In a robot vacuum, this gear carries the drive across the gap between a reduction gear and the brush roller's gear.

- Driver: 12 teeth, profile shift +0.3, 12.6 mm from this gear's axis.
- Driven: 36 teeth, profile shift +0.3, 19.8 mm from this gear's axis.
- Both are acetal, of module 0.6 and 20° pressure angle.
- It turns on a fixed 2 mm steel pin, between bosses 4.1 mm apart.
- The roller needs 0.05 N·m, with peaks of 0.2 N·m, at 1,200 rpm.
- The case is closed and greased for life. Noise matters.
- 500,000 a year.

The centre distances fix the tooth count: 12.6 mm at module 0.6 means 42 teeth in the pair, so this gear has 30. A shift of −0.3 balances the +0.3 of both neighbours and keeps those distances.

I mould it in PA6. Against acetal, a different plastic wears less and runs more quietly than acetal on itself.

At the roller's peak, the teeth carry 0.2 / 0.0108 = 18.5 N. Over 3.8 mm of width, with a form factor near 0.3, that is about 27 MPa. The width also leaves 0.3 mm of end play between the bosses.

That sum presumes rounded tooth roots. Moist PA6 yields near 40 MPa, so a notch that raises the stress by half uses up the margin; a sharp corner raises it by more, and an idler's teeth bend both ways in every turn. The roots therefore have a radius of 0.2 mm; it ends below the part of the flank that the neighbours touch. It still raises the stress about 1.4 times, to 38 MPa at the peak, which is a thin margin; the steady load gives a quarter of that.

One face is hollowed by 1.6 mm between a 5.4 mm hub and the rim. This leaves a 2.2 mm web, a hub wall of 1.6 mm and a rim of about 1.8 mm under the teeth, so the gear shrinks evenly and stays round. The bore is 2.15 mm, to run freely at 1,440 rpm, with a lead-in at its mouth.

The model, in CadQuery:

```python
"""Idler gear."""

import math
import cadquery as cq

DRAFT = 1
LEAD_IN = 0.3
MODULE = 0.6
IDLER_T = 30
SHIFT, BACKLASH = 0.3, 0.1
OUTPUT_W = 3.8
GEAR_BORE = 2.15
ROOT_R = 0.2  # ends below the part of the flank that the neighbours touch


def polar(r, angle):
    return r * math.cos(math.radians(angle)), r * math.sin(math.radians(angle))


def tan(angle):
    return math.tan(math.radians(angle))


def teeth(count, shift, module=MODULE):
    """An involute gear of 20 degrees with a tooth on its +x axis."""
    pitch = module * count / 2
    base, tip, root = pitch * math.cos(math.radians(20)), pitch + module * (1 + shift), pitch - module * (1.25 - shift)
    involute = lambda r: math.sqrt((r / base) ** 2 - 1) - math.acos(base / r)
    thick = module * (math.pi / 2 + 2 * shift * tan(20)) - BACKLASH / 2
    half = lambda r: math.degrees(thick / pitch / 2 + involute(pitch) - involute(max(r, base)))
    middle = (max(root, base) + tip) / 2
    profile = cq.Workplane("XY").moveTo(*polar(root, -half(root)))
    for k in range(count):
        a, b = 360 * k / count, 360 * (k + 1) / count
        profile = (
            profile.threePointArc(polar(middle, a - half(middle)), polar(tip, a - half(tip)))
            .lineTo(*polar(tip, a + half(tip)))
            .threePointArc(polar(middle, a + half(middle)), polar(root, a + half(root)))
            .lineTo(*polar(root, b - half(root)))
        )
    return profile.close()


def lightened(count, hub, z0, z1):
    """The hollow between a gear's hub and rim."""
    inner, outer = hub / 2, (MODULE * count - 5.4) / 2
    slope = abs(z1 - z0) * tan(DRAFT)
    return (
        cq.Workplane("XZ")
        .polyline([(inner, z0), (outer, z0), (outer - slope, z1), (inner + slope, z1)])
        .close()
        .revolve(360, (0, 0), (0, 1))
    )


gear = teeth(IDLER_T, -SHIFT).extrude(OUTPUT_W)
# round the tooth roots: the upright edges inside the pitch circle
gear = (
    gear.edges("|Z")
    .filter(lambda e: math.hypot(e.Center().x, e.Center().y) < MODULE * IDLER_T / 2)
    .fillet(ROOT_R)
)
gear = gear.cut(lightened(IDLER_T, 5.4, OUTPUT_W, 2.2))
# the bore, with a lead-in
gear = (
    gear.faces("<Z")
    .workplane(origin=(0, 0, 0))
    .cskHole(GEAR_BORE, GEAR_BORE + 2 * LEAD_IN, 90)
)

result = gear
```
